The front die of a strap-joining hand tool shears the front row of three Z-shaped slits through two 0.75 mm steel layers, passing down in front of a fixed punch with 13 kN, its half of the punching force. The punch is 41 mm long, its front flank 5 mm from the centreline but only 3.2 mm from 7 to 14, 21 to 28 and 35 to 41 mm from its left end; its crests, at 7, 21 and 35 mm, lie 0.1, 0.3 and 0.5 mm below the strap bed, with valleys 2 mm deep between them. Two M4 screws and a 3 mm dowel hold the die from above, all 7.5 mm in front of the centreline, the screws 10.5 and 37.5 mm and the dowel 24.5 mm from the punch's left end. The die hangs on a flat seat that moves from 11.5 to 5.6 mm above the bed, behind a lip 1.2 mm deep and 11.52 mm in front of the centreline; open, it must leave 5 mm over the bed for the joint, the strap must stay whole between slits, and 2,000 a year are needed.

Height and outline both follow from the punch. The die is milled from high-speed steel M2 and hardened to keep its shearing edge.

Its crests reach 6.4 mm below the seat. That leaves 5.1 mm over the bed when open and ends 0.8 mm below it, 0.3 mm past even the lowest punch crest. Between crests the edge rises by 2 mm, so die and punch stay about 3 mm apart there and the strap is not cut.

In plan the edge follows the punch's steps at 0.15 mm, a tenth of the two layers' thickness. The straight outer edge, 11.5 mm from the centreline, leans on the lip, which takes the outward thrust of shearing.

The die is 6.35 mm wide, and 8.15 mm where the punch steps in. The two M4 threads and the 3 mm dowel hole sit in these wide parts, with about 2 mm of steel in front of and behind each thread. The back bears 13,000 / 263 = 49 MPa.

CAD program (CadQuery, mm):

```python
"""Front die, drawn open. The punch's left end is at x = 18, the centreline at y = 0 with the front toward -y, the strap bed at z = 14."""

from math import cos, radians, tan
import cadquery as cq

MID = 21
BED = 14
WAY = (15, 66)
HOLDER_Z = 25.5
CRESTS = (25, 39, 53)
HUMP_PITCH = 14
HUMP_R = 10
HUMP_SLOPE = 30
PUNCH_X = (18, 59)
NARROW = 3.2
WIDE = 5
SHEAR_GAP = 0.15
DIE_EDGE = 11.5
DIE_Z = 19.1
DIE_SCREWS, DIE_DOWEL, DIE_ROW, DIE_SEAT, DOWEL_D = (28.5, 55.5), 42.5, 7.5, 37, 3


def humps(apex, valley):
    """Side view of three humps with sharp corners."""
    wave = [(CRESTS[0] - HUMP_PITCH / 2, valley)]
    for x in CRESTS:
        wave += [(x, apex), (x + HUMP_PITCH / 2, valley)]
    return wave


def shear_line(side, gap=0):
    """Plan of one row of Z-shaped slits: it steps inward to the right of each crest."""
    line = [(PUNCH_X[0], WIDE + gap)]
    for x in CRESTS:
        back = x + HUMP_PITCH / 2 - gap
        line += [(x + gap, WIDE + gap), (x + gap, NARROW + gap), (back, NARROW + gap), (back, WIDE + gap)]
    return [(x, side * y) for x, y in [*line[:-2], (PUNCH_X[1], NARROW + gap)]]


side = -1

apex = DIE_Z - HUMP_R * (1 / cos(radians(HUMP_SLOPE)) - 1)
valley = apex + HUMP_PITCH / 2 * tan(radians(HUMP_SLOPE))

wave = (
    cq.Workplane("XZ")
    .polyline([*humps(apex, valley), (WAY[1], DIE_SEAT), (WAY[0], DIE_SEAT)])
    .close()
    .extrude(MID, both=True)
    .edges("<Z")
    .fillet(HUMP_R)
    .edges("|Y")
    .edges(cq.selectors.BoxSelector((CRESTS[0], -MID, valley - 0.1), (CRESTS[-1], MID, valley + 0.1)))
    .fillet(HUMP_R / 3)
)

die = (
    cq.Workplane("XY", origin=(0, 0, DIE_Z - 1))
    .polyline([*shear_line(side, SHEAR_GAP), *[(x, side * DIE_EDGE) for x in PUNCH_X[::-1]]])
    .close()
    .extrude(HOLDER_Z - DIE_Z + 1)
    .intersect(wave)
)
for xs, d in [(DIE_SCREWS, 4), ((DIE_DOWEL,), DOWEL_D)]:
    die = (
        die.copyWorkplane(cq.Workplane("XY", origin=(0, 0, HOLDER_Z)))
        .pushPoints([(x, side * DIE_ROW) for x in xs])
        .hole(d, BED)
    )

result = die
```
